When a card is plugged into our rack, its connector pushes back with up to 40 N, and the thin backplane should not carry that alone. Two identical supports behind it, one at each end of the sockets, share the push equally. Design that support.

- It spans between side plates 431.8 mm apart. Each plate has one M4 screw for it, 9.5 mm behind the support's front face.
- Seven sockets are screwed to its front face by M2.5 screws, on one line level with the M4 screws. From the middle they are at -195.58, -134.62, -73.66, 7.62, 48.26, 88.90 and 129.54 mm. The screws reach 4.1 mm into the support.
- Room is 30 mm front to back and 12 mm high, as cables pass around it.

Plug pins engage by only 4.3 mm, so the support should give less than 0.3 mm. 600 a year, dry cabinet air.

Stiffness decides this part, and the room allows more depth than height. I take 6061-T6 flat bar, 19.05 x 7.94 mm, and stand it with the 19.05 mm in the direction of the push.

Half of 40 N at mid-span bends it by 20 x 432³/(48 x 69 000 x 4570) = 0.11 mm. The same bar laid flat would give 0.6 mm, over the limit.

It is a stock section, so the work is sawing to 431.8 mm and tapping in a jig. Each end has an M4 thread 13 mm deep in the middle of the section, which matches the side plate's screw 9.5 mm behind the front face. The front face has seven M2.5 threads, 6 mm deep, so the screws' 4.1 mm never reaches the bottom.

The part in build123d (millimetres):

```python
"""Socket bar."""

from collections import namedtuple
from build123d import *

HP = 5.08
PLACES = 84
RAIL_L = 431.8
M25 = 2.5
M4 = 4
PORT_THREAD = 13
Card = namedtuple("Card", "place hp lamps trimmers servo code")
CARDS = {
    "Seed lift": Card(2, 12, (1, 2, 2, 2), (0, 1, 2, 3, 4, 5), True, "a16"),
    "Crucible lift": Card(14, 12, (1, 2, 2, 2), (0, 2, 3, 4, 5), True, "c16"),
    "Relay": Card(26, 12, (2,) * 6, (), False, "c4"),
    "Feed": Card(42, 8, (1, 1), (), False, "a12"),
    "Input": Card(50, 8, (2, 2, 0) + (2,) * 8, (), False, "a28"),
    "Regulator": Card(58, 8, (1, 1, 1, 1), (), False, "a20"),
    "Rotation": Card(66, 8, (1, 2, 2), (0, 1, 2, 3, 4, 5), False, "c14"),
}
SCREW_X = 1.5 * HP
BAR, BAR_THREAD = (19.05, 7.938), 6
RAIL_ENDS = [Plane.YZ.offset(side * RAIL_L / 2) for side in (-1, 1)]


def slot_x(place):
    return (place - PLACES / 2) * HP


SOCKET_XS = [slot_x(card.place) + SCREW_X for card in CARDS.values()]

with BuildPart() as bar:
    Box(RAIL_L, *BAR, align=(Align.CENTER, Align.MIN, Align.CENTER))
    with Locations(*RAIL_ENDS), Locations((BAR[0] / 2, 0)):
        Hole(M4 / 2, PORT_THREAD)
    with Locations(Plane.XZ), Locations([(x, 0) for x in SOCKET_XS]):
        Hole(M25 / 2, BAR_THREAD)

result = bar.part
```
